- Closes the top of a gate valve, takes in the lifted wedge, holds the stem seal and carries the turning nut that drives the stem.
- Datum: middle of the joint face, z up, pipe along Y.
- Body: M10 × 30 cap screws at (±67, ±35) and (0, ±44), 15 mm into the body; heads to be sealed over.
- Gasket: 4 mm rubber cord in a groove in the body, 151 × 65 mm along its middle line; needs a flat face above it.
- Lifted wedge: 113 × 46 mm up to z = 43, upper corners R45; a lug 82 × 36 to z = 63; a 28 mm neck to z = 66.
- Neck bush: 24 mm press shank, 32 × 2 mm flange, lower face at z = 66.
- Stem 18 mm; four packing rings of 6 mm braid, pressed to 20 mm in all.
- Gland: 40 × 101 mm, two M8 studs at x = ±40; enters from the side.
- Yoke nut: 34.85 mm journal, thrust washers 45 mm across at z = 202 and 222; greased at z = 215.5.
- Loads: 24 bar; 14 kN upward at the yoke.
- Damp rooms; 4,000 a year.

Stem hole, packing box and yoke bore must share one axis, so dome, box and yoke are a single ductile iron sand casting, epoxy coated, with no bolted joint between them.

The yoke's two legs stand along the pipe, 47 mm apart, which lets the 40 mm gland in from the side. Each leg is 30 mm wide and up to 7.5 mm thick, with a 7 mm wide rib standing 2 mm higher, about 220 mm² after draft and rounding. At 14 kN that is 32 MPa of plain tension.

The packing box is bored 30.5 mm, or 30 once coated, and is 28 mm deep. Its floor is 2.5 mm of the bonnet's own iron with a 19.5 mm stem hole. The packing presses on that floor and can't push the neck bush out of its blind seat below.

Six round bosses, 25 mm across and 30 mm high, are counterbored to a seat at z = 15. This sinks the screw heads and leaves a cup for the sealing resin.

The mould parts at x = 0 and draws along X. The four end bosses stand about 10 mm proud of the dome's flanks, and the hollows above the two middle bosses cut up to 5 mm into them, so neither would leave the sand of the two mould halves alone. A sand core along each flank, from x = -67 to 67 and z = 14 to 78, therefore forms them. The flanks are alike, so one core box makes both cores, 8,000 a year.

The model, in CadQuery:

```python
"""Bonnet."""

import cadquery as cq
from math import asin, cos, radians, sin, tan

DRAFT = 1.2
JOINT = 119
COVER = (83, 57, 16, 6.5)  # half length, half width, corner, slant
SCREW_AT = [(x, side * y) for x, y in ((-67, 35), (0, 44), (67, 35)) for side in (-1, 1)]
SCREW_HOLE = 11
SCREW_SINK = 17.5
STROKE = 102
BLOCK_Z = 61
BLOCK_H = 22
COVER_T, BOSS_D, BOSS_H, SCREW_SEAT, SCALLOP_D = 14, 25, 30, 15, 20.5
DOME = [(10, 73, 41, 28), (36, 69.5, 38.5, 28), (58, 62.5, 36, 27), (78, 50, 32.5, 25)]  # rows of z, half length, half width, corner
VAULT = [(-4, 62, 25.5, 17), (30, 61.5, 26.5, 18), (50, 57, 27, 19), (65, 47, 25, 17)]
DIAMOND_R, EAR_R, EAR_X, BOX_TOP = 27, 10.5, 40, 103
BOX_D = 30.5
BOX_FLOOR = 75
FLOOR_T, FLOOR_HOLE = 2.5, 19.5  # the iron floor of the box, which bears the packing
LEG_W, LEG_IN, LEG_OUT, LEG_TOP, RIB_W, RIB_OUT = 30, 23.5, 31, 210, 7, 33
YOKE_D, YOKE_TOP, YOKE_H, YOKE_BORE, YOKE_EDGE, SPOT_D = 52, 222, 20, 35, 2.5, 46
NIPPLE_D = 6
NIPPLE_Z = 215.5
BACK_SEAT = BLOCK_Z + BLOCK_H + STROKE - JOINT
BUSH_SEAT_D = 24
BUSH_FLANGE_T = 2
BUSH_RECESS_D = 33
BUSH_SEAT_TOP = BOX_FLOOR - FLOOR_T
STUD_D = 8
STUD_DEPTH = 13


def oblong(half_x, half_y, corner, slant=DRAFT):
    """A long hexagon with round ends, widest at x = 0, where the moulds part."""
    end = half_y - half_x * tan(radians(slant))
    points = [(half_x, end), (0, half_y), (-half_x, end), (-half_x, -end), (0, -half_y), (half_x, -end)]
    return cq.Sketch().polygon(points + points[:1]).vertices("<X or >X").fillet(corner).reset()


def lofted(rows, slant=DRAFT):
    """A smooth solid through oblongs, one for each row."""
    sections = [oblong(*sizes, slant).wires().val().moved(cq.Location(cq.Vector(0, 0, z))) for z, *sizes in rows]
    return cq.Workplane(obj=cq.Solid.makeLoft(sections))


def diamond(radius):
    """The outline of a gland flange: a round middle and two ears."""
    angle = asin((radius - EAR_R) / EAR_X)
    x, y = EAR_X + EAR_R / sin(angle), radius / cos(angle)
    return (
        cq.Sketch()
        .polygon([(x, 0), (0, y), (-x, 0), (0, -y), (x, 0)])
        .vertices("<Y or >Y")
        .fillet(radius)
        .reset()
        .vertices("<X or >X")
        .fillet(EAR_R)
        .reset()
    )


def drafted(low, high):
    """A wide slab, from z = low to high at x = 0, that thins toward both ends so that it leaves the sand."""
    drop = 120 * tan(radians(DRAFT))
    points = [(0, low), (120, low + drop), (120, high - drop), (0, high), (-120, high - drop), (-120, low + drop)]
    section = cq.Sketch().polygon(points + points[:1]).vertices("<Y or >Y").fillet(150).reset()
    return cq.Workplane("XZ", origin=(0, 120, 0)).placeSketch(section).extrude(240)


def arch(width, out, top):
    """Both legs of the yoke, or their ribs, before the window is cut between them."""
    foot = DOME[-2][0]
    outline = cq.Sketch().rect(2 * out, top - foot).vertices(">Y").fillet(12).reset()
    return (
        cq.Workplane("YZ", origin=(0, 0, (foot + top) / 2))
        .placeSketch(outline)
        .extrude(width / 2, taper=2)
        .mirror("YZ", (0, 0, 0), union=True)
        .edges("<X or >X")
        .filter(lambda e: e.Center().z > foot + 5)
        .fillet(2)
    )


def joined(body, other, radius):
    """Two solids made one, with a fillet along the edges where they meet."""
    old = cq.Compound.makeCompound(body.edges().vals() + other.edges().vals())
    both = body.union(other)

    def is_new(edge):
        points = [edge.positionAt(t) for t in (0.3, 0.6)]
        return any(cq.Vertex.makeVertex(*p.toTuple()).distance(old) > 0.001 for p in points)

    return both.edges().filter(is_new).fillet(radius)


def bonnet_outside():
    """Cover, dome, screw bosses, stuffing box and yoke as a solid."""
    foot, under = DOME[-2][0], YOKE_TOP - YOKE_H
    bonnet = cq.Workplane("XY").placeSketch(oblong(*COVER)).extrude(COVER_T).edges(">Z").fillet(2)
    bonnet = joined(bonnet, lofted(DOME, 3), 4).edges(">Z").fillet(12)

    bosses = cq.Workplane("XY", origin=(0, 0, 1)).pushPoints(SCREW_AT).circle(BOSS_D / 2).extrude(BOSS_H - 1)
    bonnet = joined(bonnet, bosses, 3)

    box = cq.Workplane("XY", origin=(0, 0, foot)).placeSketch(diamond(DIAMOND_R)).extrude(BOX_TOP - foot)
    bonnet = joined(bonnet, box, 3).edges(">Z").fillet(3)
    bonnet = bonnet.intersect(drafted(-10, BOX_TOP))

    window_h = under - BOX_TOP + 5
    window = (
        cq.Workplane("YZ", origin=(0, 0, BOX_TOP - 4 + window_h / 2))
        .placeSketch(cq.Sketch().rect(2 * LEG_IN, window_h).vertices().fillet(3).reset())
        .extrude(LEG_W, taper=-2)
        .mirror("YZ", (0, 0, 0), union=True)
    )
    legs = arch(LEG_W, LEG_OUT, LEG_TOP).union(arch(RIB_W, RIB_OUT, LEG_TOP + 2)).cut(window)
    bonnet = bonnet.union(legs)

    # cast clear of the counterbores; a sand core along each flank forms these hollows and the bosses below
    scallops = cq.Workplane("XY", origin=(0, 0, BOSS_H)).pushPoints(SCREW_AT).circle(SCALLOP_D / 2).extrude(BOX_TOP)
    bonnet = bonnet.cut(scallops)

    boss = (
        cq.Workplane("XY", origin=(0, 0, under - 3))
        .circle(YOKE_D / 2)
        .extrude(YOKE_H + 3)
        .edges(">Z")
        .fillet(YOKE_EDGE)
        .intersect(drafted(under - 2.5, YOKE_TOP + 10))
    )
    return bonnet.union(boss)


def bonnet_room():
    """The vault that takes the lifted wedge."""
    return lofted(VAULT).edges(">Z").fillet(5)


under_yoke = cq.Workplane("XY", origin=(0, 0, YOKE_TOP - YOKE_H - 3))

bonnet = (
    bonnet_outside()
    .cut(bonnet_room())
    .cut(cq.Workplane("XY").circle(BUSH_RECESS_D / 2).extrude(BACK_SEAT + BUSH_FLANGE_T))
    .cut(cq.Workplane("XY").circle(BUSH_SEAT_D / 2).extrude(BUSH_SEAT_TOP))
    .cut(cq.Workplane("XZ", origin=(0, 0, NIPPLE_Z)).circle(NIPPLE_D / 2).extrude(-YOKE_D))
    .cut(under_yoke.circle(SPOT_D / 2).extrude(3))
    .cut(cq.Workplane("XY", origin=(0, 0, YOKE_TOP - YOKE_H - 3)).circle(YOKE_BORE / 2).extrude(YOKE_H + 3))
)

result = (
    bonnet.copyWorkplane(cq.Workplane("XY", origin=(0, 0, BOX_TOP)))
    .pushPoints([(0, 0)])
    .cboreHole(FLOOR_HOLE, BOX_D, BOX_TOP - BOX_FLOOR, BOX_TOP)
    .pushPoints([(-EAR_X, 0), (EAR_X, 0)])
    .hole(STUD_D, STUD_DEPTH + 2)
    .pushPoints(SCREW_AT)
    .cboreHole(SCREW_HOLE, SCREW_SINK, BOX_TOP - SCREW_SEAT, BOX_TOP)
)
```
